Please design the corner leg of a floor-standing inspection station. We need 40 a year.

It stands between a foot plate, whose top is 137 mm above the floor, and the underside of the table at 832 mm. Both are held by two M8 screws, 40 mm apart, which enter the leg by up to 12.5 mm; only at the two rear legs does the table have none.

Horizontal rails butt against two adjoining sides, centred 20 mm from each end of the leg. On one side the rail is 80 mm wide and brings two M8 button-head screws, 40 mm apart. On the other it is 40 mm wide and brings one. The screws are already started in the rails. Their heads fit 8 mm T-slots and are tightened with a 5 mm hexagon key from the leg's far side.

If the station rocks on two legs, each takes about 900 N. Indoor use.

The rails arrive with screw heads that fit 8 mm T-slots, so the leg is slot-8 aluminium profile, 80 x 40 mm. The 80 mm side has two slots 40 mm apart for the wide rail, and the narrow side has one. A plain tube would need slots or nuts added at every joint.

Foot plate and table leave 832 - 137 = 695 mm, and the leg is sawn to that. The profile's two core holes are also 40 mm apart, so I tap them M8 at both ends, 15 mm deep for screws that enter 12.5.

The rail screws can only be turned from the far side. At 20 mm from each end I drill 6.5 mm holes right through, in both directions and in line with the slots. A 5 mm key measures 5.8 mm over its corners and passes.

900 N is little for this section. The joints decide the leg, not its strength.

The part in CadQuery (millimetres):

```python
"""Leg, upright along z. z = 0 is its mid-length, 484.5 mm above the floor; x runs along its 80 mm side."""

import cadquery as cq

TOP = 850
TABLE_T = 18
GRID = 40
PROFILE_R = 3
CORE_D = 6.8
SLOT = [(4.1, 21), (4.1, 16), (10.5, 16), (10.5, 12.2), (5.8, 7.5)]
HOLLOW = [(7.3, 17.5), (7.3, 11), (12.5, 5.8), (12.5, -5.8), (7.3, -11), (7.3, -17.5)]
VOID, VOID_AT = 5, 15.2
KEY_HOLE_D = 6.5
LEG_TAP = 15
CASTER_Z = 125
FOOT_PLATE_T = 12
LEG_Z = CASTER_Z + FOOT_PLATE_T
LEG_L = TOP - TABLE_T - LEG_Z
LEG_KEYS = ((GRID - LEG_L) / 2, (LEG_L - GRID) / 2)


def both(x, y):
    return [(-x, y), (x, y)]


def corners(x, y):
    return both(x, -y) + both(x, y)


def symmetric(half):
    return half + [(-x, y) for x, y in reversed(half)]


cores = both(GRID / 2, 0)
base = cq.Workplane("XY", origin=(0, 0, -LEG_L / 2))

slot = base.polyline(symmetric(SLOT)).close().extrude(LEG_L)
hollow = base.polyline(symmetric(HOLLOW)).close().extrude(LEG_L)
void = cq.Workplane("XY").box(VOID, VOID, LEG_L).edges("|Z").fillet(1)

piece = cq.Workplane("XY").box(2 * GRID, GRID, LEG_L).edges("|Z").fillet(PROFILE_R)
for x, y in cores:
    for angle in (0, 180, 90 if x < 0 else -90):
        piece = piece.cut(slot.rotate((0, 0, 0), (0, 0, 1), angle).translate((x, y, 0)))
piece = piece.cut(base.pushPoints(cores).circle(CORE_D / 2).extrude(LEG_L))
for x, y in corners(VOID_AT + GRID / 2, VOID_AT):
    piece = piece.cut(void.translate((x, y, 0)))
piece = piece.cut(hollow)

for end in (">Z", "<Z"):
    piece = piece.faces(end).workplane(origin=(0, 0, 0)).pushPoints(cores).hole(8, LEG_TAP)

for z in LEG_KEYS:
    piece = piece.cut(
        cq.Workplane("YZ", origin=(-GRID, 0, z)).circle(KEY_HOLE_D / 2).extrude(2 * GRID)
    )
for z in LEG_KEYS:
    piece = piece.cut(
        cq.Workplane("XZ", origin=(0, GRID / 2, z)).pushPoints(cores).circle(KEY_HOLE_D / 2).extrude(GRID)
    )

result = piece
```
